Two fingers close on rock samples and tool handles at the end of a rover's arm. One design has to serve both sides. Origin: the finger's inner pivot, with x toward the tip and y away from the object.

Two links carry the finger, at (0, 0) and (0, 22), and keep it parallel as it moves. Each is 16 mm wide, with a slot 12 mm wide in its end for the finger. Steel sleeves, 6 mm outside and 12 mm long, are clamped in the slots as pivots. A rubber pad of 40 x 24 mm and 1.5 mm thick goes on the gripping face, centred at x = 51, y = -9.

The grip is 100 N at the pad, on objects up to 5 kg. The finger hangs at the far end of a 1.4 m arm. Four a year; expect grit.

Gripping with 100 N at 51 mm from the pivots makes 5.1 N m. Across 22 mm the links, which slant by up to 32°, answer that with up to 275 N, or roughly 4 MPa on a pivot hole. PA12 takes this, and sintering needs no mould for four pieces a year.

At the root a tongue 11.4 mm thick enters the links' 12 mm slots. Its two holes are 6.3 mm and turn freely on the 6 mm sleeves, with room for some grit. From x = 10, just clear of the links' round ends, the finger widens to 26 mm, enough for the pad.

Weight at the end of the arm is dear, so the body is a tapering web with three windows right through it. A rail 5 mm thick stays behind the pad. The shape is symmetrical across its width, and the same piece turned over serves the other side.

The model, in build123d:

```python
"""Finger. An open web; the inner pivot is the origin, and the pad faces -y."""

from build123d import *

LINK_PITCH = 22
LINK_W = 16
FORK_SLOT = 6
FINGER_L = 74
FINGER_PAD = 9
FINGER_W = 13
SLEEVE_D = 6
DOWN = (Align.CENTER, Align.CENTER, Align.MAX)
CUT = Mode.SUBTRACT


def outline(corners, plane=Plane.XY):
    """A sketch through corners (x, y) or (x, y, radius)."""
    points = [Vector(c[:2]) for c in corners]
    area = sum(a.X * b.Y - b.X * a.Y for a, b in zip(points, points[1:] + points[:1]))
    with BuildSketch(plane) as sketch:
        Polygon(*(points if area > 0 else points[::-1]), align=None)
        for point, corner in zip(points, corners):
            if len(corner) > 2:
                fillet(sketch.vertices().sort_by_distance(point)[0], corner[2])
    return sketch.sketch


def holes(points, d, top=None, depth=None, plane=Plane.XY):
    """Holes square to the plane: right through, or from the height top downward."""
    with Locations(*[plane * Pos(x, y, top or 0) for x, y in points]):
        if depth is None:
            Cylinder(d / 2, 1000, mode=CUT)
        else:
            Cylinder(d / 2, depth, align=DOWN, mode=CUT)


SLEEVE_HOLE = SLEEVE_D + 0.3
TONGUE_W = FORK_SLOT - 0.3

root, pad = LINK_W / 2 + 2, -FINGER_PAD
with BuildPart() as finger:
    extrude(outline([(root, pad), (FINGER_L, pad, 2), (FINGER_L, 3, 4), (25, 41, 8), (root, 38)]), FINGER_W, both=True)
    for window in ([(root + 5, 13, 1.5), (36, 24, 1.5), (23, 34, 2), (root + 5, 33, 1.5)], [(root + 5, pad + 5, 1.5), (36, pad + 5, 1.5), (root + 5, 7, 1.5)], [(23, 10, 1), (49, pad + 5, 1.5), (67, pad + 5, 1.5), (67, 0, 1.5), (41, 20, 1.5)]):
        extrude(outline(window), FINGER_W, both=True, mode=CUT)
    extrude(outline([(-8, -8, 7.5), (root, pad), (root, 38), (-8, LINK_PITCH + 9, 7.5)]), TONGUE_W, both=True)
    holes([(0, 0), (0, LINK_PITCH)], SLEEVE_HOLE)

result = finger.part
```
